On the rim of a hot-water tank, the right end of the lid's hinge needs a fixed support, 2,000 a year, in steam. From the tank's middle and the rim's top face, y to the rear, the rim has a recess 12 mm deep with its side wall at x = 193, its rear wall at y = 166 and 5 mm corners; behind it the rim is flat to about y = 200. The pivot is an M6 bolt along x at y = 174, z = 12, whose head (10 mm across flats, from x = 190 to 194) must not turn under 0.9 N m but must float 1 mm each way. The lid's arm turns at x = 187 to 189, and at full opening its heel comes down at y = 192 and must be stopped at z = 2, with 25 N at rest.

The bolt's head serves as its own key: it slides in a hexagonal hole, 10.2 mm across flats, which stops it turning and lets it float along the axis. So an error in the lid's width can't change the hinge's friction.

The ear is 2 mm 304 stainless, laser cut, folded once, tumbled and welded on. Its web stands at x = 191 to 193. Ahead of the pivot it dips 9 mm down the recess's side wall, from y = 142 to 160, and so ends just before the rounded corner. Behind the pivot a foot, 18 mm long and 24 mm wide, is folded inward onto the flat rim. The two welds hold the pivot from both sides.

The foot lies under the lid's arm, and its 2 mm thickness is the stop for the heel. Round the pivot the web has an 8 mm radius, which leaves 2.1 mm at the hexagon's corners.

CAD program (CadQuery, mm):

```python
"""Right ear."""

import math

import cadquery as cq

THICK = 2
RECESS_W = 386
PIVOT_FLATS = 10
PIVOT_PLAY = 0.2
PIVOT_Y, PIVOT_H, EAR_R = 174, 12, 8  # fully open, the lid stands behind the tank's mouth
EAR_LAP, EAR_DIP, EAR_FOOT, EAR_FOOT_W = (142, 160), 9, (181, 199), 24  # it laps the recess wall and stands on the rim


def tangent_point(y, z, side):
    """Where the line from (y, z) touches the round head of the ear."""
    dy, dz = y - PIVOT_Y, z - PIVOT_H
    a = math.atan2(dz, dy) + side * math.acos(EAR_R / math.hypot(dy, dz))
    return PIVOT_Y + EAR_R * math.cos(a), PIVOT_H + EAR_R * math.sin(a)


x = (RECESS_W - THICK) / 2
wall = RECESS_W / 2

# The foot, a strip folded up at the recess wall
foot = (
    cq.Workplane("XZ", origin=(0, EAR_FOOT[1], 0))
    .moveTo(wall - EAR_FOOT_W, 0)
    .lineTo(wall - 2 * THICK, 0)
    .tangentArcPoint((wall, 2 * THICK), relative=False)
    .lineTo(wall, 2 * THICK + 1)
    .lineTo(wall - THICK, 2 * THICK + 1)
    .lineTo(wall - THICK, 2 * THICK)
    .tangentArcPoint((wall - 2 * THICK, THICK), relative=False)
    .lineTo(wall - EAR_FOOT_W, THICK)
    .close()
    .extrude(EAR_FOOT[1] - EAR_FOOT[0])
)

# The fixed ear, in y and height over the rim
front = tangent_point(EAR_LAP[0], 1, -1)
back = tangent_point(EAR_FOOT[1], 3 * THICK, 1)
under = tangent_point(EAR_LAP[1], 0, 1)
crotch_y = EAR_LAP[1] + 2 * THICK * (under[0] - EAR_LAP[1]) / under[1]  # the two webs meet here

ear = (
    cq.Workplane("YZ", origin=(x, 0, 0))
    .moveTo(EAR_LAP[0], -EAR_DIP)
    .lineTo(EAR_LAP[1], -EAR_DIP)
    .lineTo(EAR_LAP[1], 0)
    .lineTo(crotch_y, 2 * THICK)
    .lineTo(EAR_FOOT[1], 2 * THICK)
    .lineTo(EAR_FOOT[1], 3 * THICK)
    .lineTo(*back)
    .threePointArc((PIVOT_Y, PIVOT_H + EAR_R), front)
    .lineTo(EAR_LAP[0], 1)
    .close()
    .moveTo(PIVOT_Y, PIVOT_H)
    .polygon(6, (PIVOT_FLATS + PIVOT_PLAY) / math.cos(math.pi / 6))
    .extrude(THICK / 2, both=True)
)

result = foot.union(ear)
```
